A servo motor hangs under a gear housing plate and drives a wheel inside it through a pinion on its shaft. This part holds the motor at the right distance.

Datum: the plate's underside, on the motor's axis.

- Plate: a recess 70 mm across and 3 mm deep, and four M8 threads on a 145 mm circle, at 45° to the motor's sides.
- At the recess floor sits a shaft seal, 55 mm outside, that must not work its way out.
- Motor face: 44 mm below the plate. Flange 130 mm square and 14 mm thick, pilot 110 mm across and 5 mm high, four 9 mm holes matching the threads.
- The pinion's hub, 40 mm across, turns in between.
- The gears have 0.2 mm of play between the teeth, at a 20° pressure angle, which centring errors must not use up.
- The 10.5 kg motor swings through ±90° and reacts 10 N m.
- 300 needed yearly.

Centring matters more than strength, so this is one solid block with a pilot at each end. It is 130 mm square like the motor's flange and 44 mm thick, flame cut from 50 mm C45 plate and milled from each side in a vise.

On top a 69.9 mm spigot enters the plate's recess. Below, a 110.08 mm seat, 6 mm deep, takes the motor's pilot. Each fit lets the motor shift by about 0.05 mm. Spigot and seat are cut in two clampings, so the 50 mm bore is cut right through in the first, and the block is centred by it for the second, to within 0.03 mm. The 0.13 mm together costs 2 × 0.13 × tan 20° = 0.09 mm of the 0.2 mm of tooth play.

A 50 mm bore clears the pinion's hub by 5 mm all round. It is also smaller than the seal, so the spigot, 2.5 mm high, stands 0.5 mm under the seal and keeps it in.

Four 9 mm holes run straight through. Long M8 screws then clamp motor, mount and plate in one go, and the mount needs no threads.

The part in build123d (millimetres):

```python
"""Motor mount. Z = 0 is the motor's face, 44 mm below the plate's underside, and Z points up to the plate."""

import math
from build123d import *

CLEAR = {3: 3.4, 4: 4.5, 5: 5.5, 6: 6.6, 8: 9, 10: 11, 12: 13.5}
PILOT_PLAY = 0.1
SEAT_OVER = 0.08
LEAD = 1  # lead-in chamfers
ON_BASE = (Align.CENTER, Align.CENTER, Align.MIN)


def polar(r, angle):
    return (r * math.cos(math.radians(angle)), r * math.sin(math.radians(angle)))


def circle_of(r, count, first=0):
    return [polar(r, first + 360 * k / count) for k in range(count)]


MOTOR_SQUARE = 130
MOTOR_PILOT = 110
MOTOR_PILOT_H = 5
MOTOR_SEAT, MOTOR_BOLTS = MOTOR_PILOT + SEAT_OVER, circle_of(72.5, 4, 45)
RECESS = 3  # depth of the recess in the plate
MOUNT_H, MOUNT_SPIGOT, MOUNT_BORE = 44, 70, 50


def outline(*corners):
    """A sketch through corners (x, y), or (x, y, radius) where one is rounded."""
    if sum(a[0] * b[1] - a[1] * b[0] for a, b in zip(corners, corners[1:] + corners[:1])) < 0:
        corners = corners[::-1]
    with BuildSketch() as sketch:
        Polygon(*[c[:2] for c in corners], align=None)
        for x, y, *radius in corners:
            if radius and radius[0]:
                fillet(sketch.vertices().sort_by_distance((x, y, 0))[0], radius[0])
    return sketch.sketch


def turned(*profile):
    """Revolves a half section of (diameter, z) about Z."""
    revolve(Plane.XZ * outline(*[(d / 2, z) for d, z in profile]), Axis.Z)


def bore(points, d, z0, z1):
    with Locations(*[(x, y, min(z0, z1)) for x, y in points]):
        Cylinder(d / 2, abs(z1 - z0), align=ON_BASE, mode=Mode.SUBTRACT)


def countersunk(points, d, mouth, floor, size):
    with Locations(*[Plane((x, y, mouth), x_dir=(1, 0, 0), z_dir=(0, 0, floor - mouth)) for x, y in points]):
        Cone(d / 2 + size, d / 2, size, align=ON_BASE, mode=Mode.SUBTRACT)


def seat(d, mouth, floor, at=(0, 0), lead=LEAD):
    """A fitting bore with a lead-in at its mouth."""
    bore([at], d, mouth, floor)
    countersunk([at], d, mouth, floor, lead)


def motor_outline():
    with BuildSketch() as sketch:
        RectangleRounded(MOTOR_SQUARE, MOTOR_SQUARE, 14)
    return sketch.sketch


MOUNT_SPIGOT_H = RECESS - 0.5

spigot, top = MOUNT_SPIGOT - PILOT_PLAY, MOUNT_H + MOUNT_SPIGOT_H
with BuildPart() as part:
    extrude(motor_outline(), MOUNT_H)
    turned((0, MOUNT_H), (spigot, MOUNT_H), (spigot, top - 0.5), (spigot - 1, top), (0, top))
    seat(MOTOR_SEAT, 0, MOTOR_PILOT_H + 1)
    bore([(0, 0)], MOUNT_BORE, 0, top)
    bore(MOTOR_BOLTS, CLEAR[8], 0, MOUNT_H)

result = part.part
```
